- Shaft on which a prosthetic thumb swings across the palm, through 90°. It passes the drive torque from a worm wheel to the thumb's mount.
- Datum: inner flange face of the lower bush; heights along the axis.
- Plain bushes, 4 mm bore: −4 to 0 mm, and 20.8 to 24.8.
- Wheel hub, 4 mm bore: 0.1 to 11.7 mm, with an M3 set screw at 9.2.
- Thumb mount, 4 mm bore: 11.7 to 20.7 mm, with an M3 set screw at 16.2, on the same side.
- The hole in the palm is open from −5.7 to 26.5 mm, and the shaft goes in from one end.
- Torque: 0.95 N m at stall.
- Indoors; 20 a year.

Wheel and mount are both clamped by set screws, so the shaft needs a flat under the screws and full roundness in the bushes. One flat, 15.8 mm long and cut 0.48 mm deep, runs from 2.5 to 18.3 mm and serves both screws. It also keeps their burrs below the round surface, so the shaft can still be drawn out through the bores.

The shaft is 30 mm long and stands 0.6 mm out of each bush. At 3.96 mm across it has 0.04 mm of play. The set screws hold it lengthwise, so it needs no clips.

Torque passes only between the two screws: 16 × 950 / (π × 3.96³) = 78 MPa for a full round. The flat runs all the way between them and raises this by some 40%, to 110 MPa. Stainless 303 carries that, as even annealed it yields in shear only at about 140 MPa. That steel also turns well and doesn't rust in a worn hand. Both ends are chamfered by 0.3 mm to find the bushes at assembly.

The model, in build123d:

```python
"""Opposition pivot. Z = 0 is its lower end, 4.6 mm below the brief's datum."""

from build123d import *

SHAFT_D = 3.96
SHAFT_FLAT = 1.5
THUMB_SHAFT_L = 22.6
PIVOT_L = 30
SHAFT_LAND = 3.4
ADD = Mode.ADD
CUT = Mode.SUBTRACT


def block(xs, ys, zs, mode=ADD):
    add(Solid.make_box(*(abs(b - a) for a, b in (xs, ys, zs)), Plane((min(xs), min(ys), min(zs)))), mode=mode)


def side_face(profile, y=0):
    """A side profile; a third number rounds that corner."""
    face = Face(Wire.make_polygon([(p[0], 0, p[1]) for p in profile]))
    for x, z, r in (p for p in profile if len(p) == 3):
        face = face.fillet_2d(r, [face.vertices().sort_by_distance((x, 0, z))[0]])
    return face.moved(Pos(0, y, 0))


def turned(profile, mode=ADD):
    add(Solid.revolve(side_face(profile), 360, Axis.Z), mode=mode)


def make_pin(d, length, lead=None):
    r, lead = d / 2, lead or d / 10
    with BuildPart() as pin:
        turned([(0, 0), (r - lead, 0), (r, lead), (r, length - lead), (r - lead, length), (0, length)])
    return pin.part


length = PIVOT_L

blank = make_pin(SHAFT_D, length, 0.3)
with BuildPart() as shaft:
    add(blank)
    block((SHAFT_FLAT, 3), (-3, 3), (SHAFT_LAND + (length - THUMB_SHAFT_L) / 2, (length + THUMB_SHAFT_L) / 2 - SHAFT_LAND), CUT)

result = shaft.part
```
